- Carries one track roller under an aluminium web and fixes its position; this roller is the guide's datum.
- Datum: the roller's lower face, heights upward.
- Roller: bore 8, width 11; its inner ring is 13 across.
- A loose spacer 1.5 thick, 12 outside, lies between roller and web.
- Web: underside at 12.5, top at 23.5, with the belt close above it. Its hole has a 6 mm H7 pilot 3 deep, then M6 right through.
- Below: the floor of a moving boom, 5 mm under the roller.
- Load: 400 N radially at the roller's middle, or 190 N axially.
- Fitted from below, before the boom is in.
- 800 a year.

The roller hangs on one side only, so the joint has to stay closed under bending. At the web the load gives 400 x 7 = 2,800 N mm. Tightened to 7 N m, an M6 thread pulls with about 5.8 kN, and the 12 mm spacer then stays pressed all round up to some 12,000 N mm.

That pull puts 350 MPa into the 4.6 mm relief, hence quenched and tempered 42CrMo4. Thread, pilot and journal are turned in one chucking, so they run true to each other.

- The 7.98 mm journal ends at 12.2, 0.3 mm short of the web, so the stud clamps ring and spacer.
- The 5.98 mm pilot enters the H7 bore by 2.5 mm and sets the position.
- The 12 mm collar touches only the inner ring.
- The head is 4 mm high, with a 10 mm hexagon, and clears the boom by 1 mm.
- The thread ends flush with the web's top.

The model, in OpenSCAD:

```openscad
// Plain stud. Of quenched and tempered bar; it is screwed into the web with 7 N m.

$fn = 96;
eps = 0.01;

LEAD_IN = 0.5;
ROLLER_BORE = 8;

STUD_HEAD_D = 12;
STUD_HEAD_H = 4;
STUD_COLLAR = 1;
STUD_FLATS = 10;
STUD_D = 6;
STUD_PLAY = 0.02;

// from under the head
STUD_JOURNAL = 12.2;
STUD_SEAT = 15;
STUD_RELIEF = 16.5;
STUD_L = 23.5;
STUD_RELIEF_D = 4.6;

journal = ROLLER_BORE - STUD_PLAY;
seat = STUD_D - STUD_PLAY;

// Half the section of a round piece about z, as [diameter, z].
module half_section(points) {
    polygon([for (p = points) [p[0] / 2, p[1]]]);
}

module stud() {
    rotate_extrude()
        half_section([
            [0, -STUD_COLLAR],
            [STUD_HEAD_D, -STUD_COLLAR],
            [STUD_HEAD_D, 0],
            [journal, 0],
            [journal, STUD_JOURNAL - LEAD_IN],
            [journal - 2 * LEAD_IN, STUD_JOURNAL],
            [seat, STUD_JOURNAL],
            [seat, STUD_SEAT],
            [STUD_RELIEF_D, STUD_SEAT],
            [STUD_RELIEF_D, STUD_RELIEF],
            [STUD_D, STUD_RELIEF],
            [STUD_D, STUD_L - LEAD_IN],
            [STUD_D - 2 * LEAD_IN, STUD_L],
            [0, STUD_L]
        ]);

    // hexagon, sunk into the collar by eps
    translate([0, 0, -STUD_HEAD_H])
        cylinder(h = STUD_HEAD_H - STUD_COLLAR + eps, d = STUD_FLATS / cos(30), $fn = 6);
}

stud();
```
